Please design the outward half of a toy robot's left arm, bent at the elbow with a closed fist. The inner half exists and turns on the shoulder.

Coordinates are from the shoulder's axis on the flat seam between the halves: x rearward, y up.

The inner half's seam outline is about 20 mm wide at the shoulder. An upper arm 16 mm wide runs down to a forearm centred on y -33.6, which reaches forward to a fist ending at x -42. Five ribbed pegs, 2.68 mm thick, 2.8 mm across the ribs and 2.8 mm long, rise from it at (0, 6.4), (-5, -6.4), (5, -6.4), (-2.4, -33.6) and (-20, -33.6). The head of the shoulder's screw stands 0.5 mm proud of the seam at (0, 0).

A child may push the fist sideways with 30 N. No fastener should show. You have 15 mm outward from the seam. We make 100,000 robots a year, each with one.

A sideways push on the fist twists the upper arm, because the fist lies some 33 mm ahead of it: 30 N × 33.5 mm is about 1 N m. One open shell would wring under that, so this half is a matching shell that closes the arm into a box.

It is injection moulded in ABS with 1.3 mm walls, and everything opens either toward the seam or straight outward, so no slide is needed. Five 4.6 mm bosses with 2.6 mm holes take the pegs, whose ribs crush for grip. The child presses the shell on and sees no screw. The three upper bosses stand round the shoulder's screw head and clear it.

The rest is armour: a shoulder strap with a sunk panel, a strip with six slots, a forearm shield, an elbow point and a knuckle guard. The shield is the highest, at 10.2 mm. Most of the arm is hollowed from behind to keep it light.

CAD program (CadQuery, mm):

```python
"""Left outer arm."""

import math
import cadquery as cq

DRAFT = 0.7
PEG_D = 2.6
ARM_WALL = 1.3
FOREARM_Y = -33.6
SHOULDER_BULGE = ([(-8.2, -9.6, 1), (8.2, -9.6, 1), (10.2, -1, 14), (9, 9.6, 7.5), (-9, 9.6, 7.5), (-10.2, -1, 14)],
                  [(-3.6, -9.2, 0.5), (3.6, -9.2, 0.5), (4, -6, 4), (3.2, -2, 2), (-3.2, -2, 2), (-4, -6, 4)])
UPPER_ARM_BULGE = ([(-6.2, -29, 1), (6.2, -29, 1), (8, -16, 50), (6.8, -5, 1), (-6.8, -5, 1), (-8, -16, 50)],
                   [(-3.2, -27.5, 0.6), (3.2, -27.5, 0.6), (4.2, -16, 50), (3.6, -6, 0.6), (-3.6, -6, 0.6), (-4.2, -16, 50)])
FOREARM_BULGE = ([(-24.5, -43, 0.6), (-10, -43.4, 60), (4.6, -40.6, 3), (4.6, -26.2, 3), (-10, -23.8, 60), (-24.5, -23.4, 0.6)],
                 [(-24, -35.6, 0.4), (-10, -35.9, 60), (0, -35.6, 1), (0, -31.6, 1), (-10, -31.3, 60), (-24, -31.6, 0.4)])
WRIST_BULGE = ([(-31, -40, 1), (-28, -41.8, 3), (-21, -41.8, 0.6), (-21, -24.8, 0.6), (-28, -24.8, 3), (-31, -26.6, 1)],
               [(-30, -35.4, 0.4), (-28, -35.6, 3), (-22, -35.6, 0.4), (-22, -31.6, 0.4), (-28, -31.6, 3), (-30, -31.8, 0.4)])
CUFF_BULGE = ([(-25.6, -43.7, 0.5), (-23.2, -43.7, 0.5), (-23.2, -22.9, 0.5), (-25.6, -22.9, 0.5)],
              [(-25.3, -35.9, 0.3), (-23.5, -35.9, 0.3), (-23.5, -31.3, 0.3), (-25.3, -31.3, 0.3)])
FIST = [(-40, -41.8, 1.5), (-33, -42.8, 8), (-28.6, -41, 1), (-28.6, -26.4, 1), (-33, -24.6, 8), (-40.2, -26.6, 0.8), (-42, -33.6, 26)]
THUMB = [(-37, -26.5, 0.4), (-25.4, -26.5, 0.4), (-25.4, -24.4, 1), (-31, -22, 9), (-37, -23, 1)]
SHOULDER_H, UPPER_ARM_H, FOREARM_H, CUFF_H, WRIST_H, FIST_H, THUMB_H = 9.4, 6.4, 8.2, 8.7, 7.6, 7.8, 3.8
STRAP_W, STRAP_RISE = 4.4, 0.5
LADDER = [-12.4 - 2.1 * k for k in range(6)]
SHIELD = ([(-27.6, FOREARM_Y, 1), (-24.5, -40, 4), (-12, -40.8, 20), (-1.5, -38, 1), (-1.5, -27.6, 1), (-12, -26.8, 20), (-24.5, -27.6, 4)],
          [(-27, FOREARM_Y, 0.2), (-26, -34, 0.2), (-12, -34.2, 20), (-3, -34, 0.2), (-3, -33.2, 0.2), (-12, -33, 20), (-26, -33.2, 0.2)])
KNUCKLE = ([(-38, FOREARM_Y, 2), (-35, -39.6, 4), (-27, -39.6, 1), (-27, -27.6, 1), (-35, -27.6, 4)],
           [(-36.8, FOREARM_Y, 0.3), (-36, -34.6, 0.3), (-28, -34.6, 0.3), (-28, -32.6, 0.3), (-36, -32.6, 0.3)])
ELBOW = ([(-1, -39.6, 0.5), (3.6, -39, 1), (7.4, FOREARM_Y, 1.2), (3.6, -27, 1), (-1, -26, 0.5)],
         [(-0.5, -37, 0.3), (1.5, -36.6, 0.5), (5, FOREARM_Y, 0.6), (1.5, -29.6, 0.5), (-0.5, -29, 0.3)])
SHOULDER_PEGS, FOREARM_PEGS = [(0, 6.4), (-5, -6.4), (5, -6.4)], [(-2.4, FOREARM_Y), (-20, FOREARM_Y)]      # make a closed box of the two shells


def rect(x0, x1, y0, y1, r=0):
    return [(x0, y0, r), (x1, y0, r), (x1, y1, r), (x0, y1, r)]


def inset(corners, by):
    """The outline moved inward."""
    points = [cq.Vector(c[0], c[1]) for c in corners]
    way = math.copysign(1, sum(a.cross(b).z for a, b in zip(points, points[1:] + points[:1])))
    moved = []
    for k, (corner, point) in enumerate(zip(corners, points)):
        a, b = (point - points[k - 1]).normalized(), (points[(k + 1) % len(points)] - point).normalized()
        p = point + cq.Vector(-a.y - b.y, a.x + b.x) * (way * by / (1 + a.dot(b)))
        r = corner[2]
        moved.append((p.x, p.y, r and max(r - math.copysign(1, way * a.cross(b).z) * by, 0.2)))
    return moved


def sketch(corners, z=0):
    """The outline as a wire, with its corners rounded."""
    points = [cq.Vector(c[0], c[1]) for c in corners]
    outline = cq.Workplane("XY", origin=(0, 0, z))
    for k, (corner, p) in enumerate(zip(corners, points)):
        a, b = points[k - 1] - p, points[(k + 1) % len(points)] - p
        start = p
        if corner[2]:
            half = a.getAngle(b) / 2
            run = min(corner[2] / math.tan(half), 0.48 * a.Length, 0.48 * b.Length)
            a, b = a.normalized(), b.normalized()
            start = p + a * run
            middle = p + (a + b).normalized() * (run * (1 - math.sin(half)) / math.cos(half))
            end = p + b * run
        outline = outline.lineTo(start.x, start.y) if k else outline.moveTo(start.x, start.y)
        if corner[2]:
            outline = outline.threePointArc((middle.x, middle.y), (end.x, end.y))
    return outline.close().val()


def slope(z0, z1, draft=DRAFT):
    return abs(z1 - z0) * math.tan(math.radians(draft))


def blend(lower, z0, upper, z1):
    return cq.Workplane(obj=cq.Solid.makeLoft([sketch(lower, z0), sketch(upper, z1)], True))


def pad(corners, z0, z1, draft=DRAFT):
    """An extrusion that narrows from z0 to z1."""
    return blend(corners, z0, inset(corners, slope(z0, z1, draft)), z1)


def rib(corners, root, tip, draft=DRAFT):
    """An extrusion that has its outline at the tip and widens to the root."""
    return blend(inset(corners, -slope(root, tip, draft)), root, corners, tip)


def rods(points, d, root, tip, draft=0):
    """Round bars that are d across at their tips."""
    (z0, r0), (z1, r1) = sorted([(root, d / 2 + slope(root, tip, draft)), (tip, d / 2)])
    if draft:
        bars = [cq.Solid.makeCone(r0, r1, z1 - z0, cq.Vector(x, y, z0)) for x, y in points]
    else:
        bars = [cq.Solid.makeCylinder(r0, z1 - z0, cq.Vector(x, y, z0)) for x, y in points]
    return cq.Workplane(obj=cq.Compound.makeCompound(bars))


def lead_in(points, d, mouth, way, size=0.3):
    """A chamfer on the mouth of holes that run the given way along z."""
    return rods(points, d - 0.2, mouth - 0.1 * way, mouth + (size + 0.1) * way, 45)


def cushion(seam, crown, height, fullness=2.4, wall=0):
    """A bulge that rises from one outline at z = 0 and rolls over into another; with wall, the room inside it."""
    wires = []
    seam, crown = inset(seam, wall), inset(crown, wall)
    for angle in (0, 10, 24, 38, 52, 66, 80):
        rise = (math.sin(math.radians(angle)) / math.sin(math.radians(80))) ** (2 / fullness) if angle > 24 else angle / 24 * 0.413 ** (2 / fullness)
        roll = 1 - (1 - (rise * math.sin(math.radians(80)) ** (2 / fullness)) ** fullness) ** (1 / fullness)
        roll = 0.15 * rise + 0.85 * roll / (1 - math.cos(math.radians(80)) ** (2 / fullness))
        corners = [tuple(u + (v - u) * roll for u, v in zip(a, b)) for a, b in zip(seam, crown)]
        wires.append(sketch(corners, rise * (height - wall)))
    return cq.Workplane(obj=cq.Solid.makeLoft(wires))


def arm_bulges(wall=0):
    """Shoulder, upper arm, forearm, wrist and fist; with wall, the rooms inside them."""
    bulges = [
        cushion(*SHOULDER_BULGE, SHOULDER_H, 2.4, wall),
        cushion(*UPPER_ARM_BULGE, UPPER_ARM_H, 2.8, wall),
        cushion(*FOREARM_BULGE, FOREARM_H, 2.1, wall),
        cushion(*WRIST_BULGE, WRIST_H, 2.1, wall),
    ]
    if wall:
        room = [(min(x, WRIST_BULGE[0][0][0] - 0.2), y, r) for x, y, r in inset(FIST, wall)]
        return bulges + [pad(room, 0, FIST_H - wall, 2)]
    return bulges + [
        pad(FIST, 0, FIST_H - 0.5, 2),
        pad(inset(FIST, slope(0, FIST_H - 0.5, 2)), FIST_H - 0.5, FIST_H, 40),
        pad(THUMB, 0, THUMB_H, 5),
        cushion(*CUFF_BULGE, CUFF_H, 2.1),
    ]


def make_left_outer_arm():
    arm = cq.Workplane("XY")
    for bulge in arm_bulges():
        arm = arm.union(bulge)

    # Shoulder strap with its sunk panel, and the hem below it
    raised = cushion(*(inset(outline, -STRAP_RISE) for outline in SHOULDER_BULGE), SHOULDER_H + STRAP_RISE)
    strap = pad(rect(-STRAP_W, STRAP_W, -9.4, 8.4, 1), 3, 12, 1)
    panel = pad(rect(-STRAP_W + 1, STRAP_W - 1.6, -5, 7.6, 1.5), 12, 3.5, 1)
    seam = cq.Workplane("XY", origin=(0, -6.9, 3.5)).box(12, 0.6, 8.5, centered=(True, True, False))
    arm = arm.union(raised.intersect(strap).cut(panel).cut(seam))

    # Ladder strip on the upper arm
    top = UPPER_ARM_H + 0.6
    arm = arm.union(pad(rect(-4.6, 4.6, -24.4, -9, 0.6), top - 3, top, 6))
    arm = arm.cut(
        cq.Workplane("XY", origin=(0, 0, top))
        .pushPoints([(0.4, y) for y in LADDER])
        .rect(2.8, 1.5)
        .extrude(-0.5)
    )

    # Shield, knuckle guard and elbow point
    arm = (
        arm.union(blend(SHIELD[0], 3, inset(SHIELD[0], 0.1), 7.6))
        .union(blend(inset(SHIELD[0], 0.1), 7.6, SHIELD[1], 10.2))
        .union(rib(KNUCKLE[0], 2, FIST_H - 0.3))
        .union(blend(KNUCKLE[0], FIST_H - 0.3, KNUCKLE[1], 9.4))
        .union(pad(rect(-37.4, -27.5, FOREARM_Y - 1.3, FOREARM_Y + 1.3), FIST_H - 0.6, 9.8, 12))
        .union(blend(ELBOW[0], 0, ELBOW[1], 8.4))
    )

    for room in arm_bulges(ARM_WALL):
        arm = arm.cut(room)
    arm = arm.cut(pad(rect(-16.6, -5.4, FOREARM_Y - 3.4, FOREARM_Y + 3.4, 1), 4, 7.8, 8))

    within = cushion(*SHOULDER_BULGE, SHOULDER_H, wall=ARM_WALL / 2)
    return (
        arm.union(rods(SHOULDER_PEGS, PEG_D + 2, SHOULDER_H, 0, DRAFT).intersect(within))
        .union(rods(FOREARM_PEGS, PEG_D + 2, FOREARM_H - 0.8, 0, DRAFT))
        .cut(rods(SHOULDER_PEGS + FOREARM_PEGS, PEG_D, 0, 3))
        .cut(rods(FOREARM_PEGS, PEG_D - 0.4, 3, 7, DRAFT))
        .cut(lead_in(SHOULDER_PEGS + FOREARM_PEGS, PEG_D, 0, 1))
    )


result = make_left_outer_arm()
```
